- Keeps the rollers of a saw's sliding carriage at their spacing. The rollers run loose between rods on the fixed beam and rods on the carriage, and the cage travels with them at half the carriage's speed, over 1,700 mm.
- Six axles of 12 mm, evenly spread over 1,050 mm, all level and square to the travel. They turn in the cage.
- Each axle has a 48 mm roller pressed on at both ends. The rollers' inner faces are 118.6 mm apart.
- From the axles' centreline, the carriage is 25 mm above. The beam is 31 mm below in the middle and 25 mm below from 58 mm to each side.
- Each end carries a felt wiper, 160 mm wide, that stands across in front of the rollers. Its two M5 screws are at axle height, 40 mm to each side of the middle.
- The rollers carry the carriage. The cage takes only its own weight and the wipers' drag.
- Fine wood dust, no lubrication.
- 300 a year.

The cage carries no board and no carriage; its job is to keep six axles parallel. A shallow pan folded from 2 mm DC01 does this: the turned-up edges stiffen the long floor, hold the axles and give the wipers a face at each end. It is laser-cut, folded and zinc-plated.

The pan is 118 mm wide, which leaves 0.3 mm to the rollers on each side, so the rollers themselves keep it central. The 12.3 mm axle holes are drilled in a jig after folding. Cut in the flat, opposite holes would carry the folding error and set the axles askew.

The edges are 31 mm high, with the axles 18 mm above the underside. That leaves 13 mm to the beam in the middle, about 7 mm at the sides and 12 mm to the carriage, and nearly 7 mm of metal over each hole.

At 1,120 mm long, the pan reaches 35 mm past the last axles. The rollers have a radius of 24 mm, so the wipers clear them by 11 mm.

The model, in OpenSCAD:

```openscad
// Roller cage. z = 0 is its underside, and the axles lie 18 above it.
// CAGE_FLOOR and the heights in WIPER_SCREWS count from the axles' centreline.

$fn = 96;

AXLE_D = 12;
CAGE_L = 1120;
CAGE_W = 118;
ROLLER_PITCH = 210;
ROLLERS = 6;
CAGE_FLOOR = -18;
CAGE_H = 31;
CAGE_T = 2;
WIPER_SCREWS = [[-40, 0], [40, 0]];
ROLLER_U = [for (k = [0 : ROLLERS - 1]) (k - (ROLLERS - 1) / 2) * ROLLER_PITCH];
eps = 0.1;

// A rectangle standing on y = 0 with its two lower corners rounded.
module trough(width, height, r) {
    hull() {
        for (s = [-1, 1])
            translate([s * (width / 2 - r), r])
                circle(r);
        translate([-width / 2, r])
            square([width, height - r]);
    }
}

// The section of a sheet with both edges bent up; the inside radius is t.
module folded(across, depth, t) {
    difference() {
        trough(across, depth, 2 * t);
        translate([0, t])
            trough(across - 2 * t, depth, t);
    }
}

// The folded section, with flanges that run on above the corner reliefs.
module fold(across, along, depth, t) {
    linear_extrude(along - 5 * t, center = true)
        folded(across, depth, t);
    linear_extrude(along - 2 * (t + 0.2), center = true)
        for (s = [-1, 1])
            translate([s * (across - t) / 2 - t / 2, 2.5 * t])
                square([t, depth - 2.5 * t]);
}

// A sheet on z = 0 with its four edges folded up; they meet above the corner reliefs.
module pan(length, width, depth, t) {
    rotate([90, 0, 0])
        fold(length, width, depth, t);
    rotate([90, 0, 90])
        fold(width, length, depth, t);
}

module roller_cage() {
    difference() {
        pan(CAGE_L, CAGE_W, CAGE_H, CAGE_T);
        for (u = ROLLER_U)
            translate([u, 0, -CAGE_FLOOR])
                rotate([90, 0, 0])
                    cylinder(d = AXLE_D + 0.3, h = CAGE_W + 2 * eps, center = true);
        for (p = WIPER_SCREWS)
            translate([0, p[0], p[1] - CAGE_FLOOR])
                rotate([0, 90, 0])
                    cylinder(d = 5.5, h = CAGE_L + 2 * eps, center = true);
    }
}

roller_cage();
```
